Hold a 0.8 kg safety scanner head down at the corner of a warehouse robot, so that its scan plane can be set level and moved 4 mm up or down on a welded deck that may be tilted. The scanner's flat back is 50 mm behind its axis, with four M5 threads 36 apart across and 32 apart in height, their middle 40 mm above the mount's nominal underside; its body is 83 mm wide. Three M6 studs rise from the deck: two 25 mm behind the axis and 54 mm to each side, one 70 mm behind it on the centreline. The robot shakes as it drives, and 400 are needed each year.

Three studs define a plane, so I clamp the foot between nuts on them: turning the lower nuts sets height and tilt together, and no separate adjuster is needed.

The two outer studs stand beside the scanner's body, so the foot is a fork. Its 88 mm gap clears the 83 mm body by 2.5 mm a side, and its 19 mm wide arms carry the front studs. Holes of 6.6 mm let the foot tilt on the M6 threads.

The upright, 56 mm wide and 66 mm high, is bent up out of the same blank, between the arms. Its face lies against the scanner's back, with 5.5 mm holes 24 and 56 mm above the foot's underside.

The scanner's weight hangs 25 mm in front of the forward studs, and any flexing would tilt the scan plane, so I use 4 mm S235. It is laser-cut, bent once and zinc-plated, because nuts would scrape paint off.

The part in CadQuery (millimetres):

```python
"""Scanner bracket. A forked foot, and an upright whose face is x = 0. It is clamped between nuts on three studs, which set the scanner's height and level."""

import math

import cadquery as cq

SKIRT_TOP = 72
BODY_BOTTOM = 102
CLEAR = {3: 3.4, 4: 4.5, 5: 5.5, 6: 6.6}  # clearance holes, ISO 273
PLATE_T = 6
CASTER_DECK_TOP = BODY_BOTTOM + PLATE_T
SCANNER_Z = SKIRT_TOP + 5
SCANNER_SCREWS = (36, 32)
SCANNER_SCREW_Z = 78
MOUNT_T, MOUNT_X, MOUNT_W, MOUNT_FORK, MOUNT_UPRIGHT = 4, (-35, 29), 126, 88, (56, 66)  # the scanner's bracket
MOUNT_STUD_X = (-25, 20)
MOUNT_STUD_Y = 54
LEVEL_NUT_H = 3
LEVEL_TRAVEL = 4
MOUNT_Z = CASTER_DECK_TOP + LEVEL_TRAVEL + LEVEL_NUT_H
SIDES = (-1, 1)

MOUNT_STUDS = [*((MOUNT_STUD_X[0], side * MOUNT_STUD_Y) for side in SIDES), (MOUNT_STUD_X[1], 0)]


def flange(width, height, t):
    """A bend of inside radius t with its leg. The sheet's end is at x = 2 * t, and the leg's outer face at x = 0."""
    diagonal = math.sqrt(0.5)
    return (
        cq.Workplane("XZ")
        .moveTo(2 * t, 0)
        .threePointArc((2 * t * (1 - diagonal), 2 * t * (1 - diagonal)), (0, 2 * t))
        .lineTo(0, height)
        .lineTo(t, height)
        .lineTo(t, 2 * t)
        .threePointArc((t * (2 - diagonal), t * (2 - diagonal)), (2 * t, t))
        .close()
        .extrude(width / 2, both=True)
    )


t, (toe, heel) = MOUNT_T, MOUNT_X
foot = (
    cq.Workplane("XY")
    .center((toe + heel) / 2, 0)
    .rect(heel - toe, MOUNT_W)
    .extrude(t)
    .edges("|Z")
    .fillet(8)
)
fork = (
    cq.Workplane("XY")
    .center(2 * t - MOUNT_W / 2, 0)
    .rect(MOUNT_W, MOUNT_FORK)
    .extrude(t)
    .edges("|Z")
    .fillet(t / 2)
)
scanner_holes = (
    cq.Workplane("YZ", origin=(0, 0, SCANNER_Z + SCANNER_SCREW_Z - MOUNT_Z))
    .rarray(*SCANNER_SCREWS, 2, 2)
    .circle(CLEAR[5] / 2)
    .extrude(t + 1, both=True)
)
stud_holes = (
    cq.Workplane("XY")
    .pushPoints(MOUNT_STUDS)
    .circle(CLEAR[6] / 2)
    .extrude(t + 1, both=True)
)
bracket = foot.cut(fork).union(flange(*MOUNT_UPRIGHT, t)).cut(scanner_holes).cut(stud_holes)

result = bracket
```
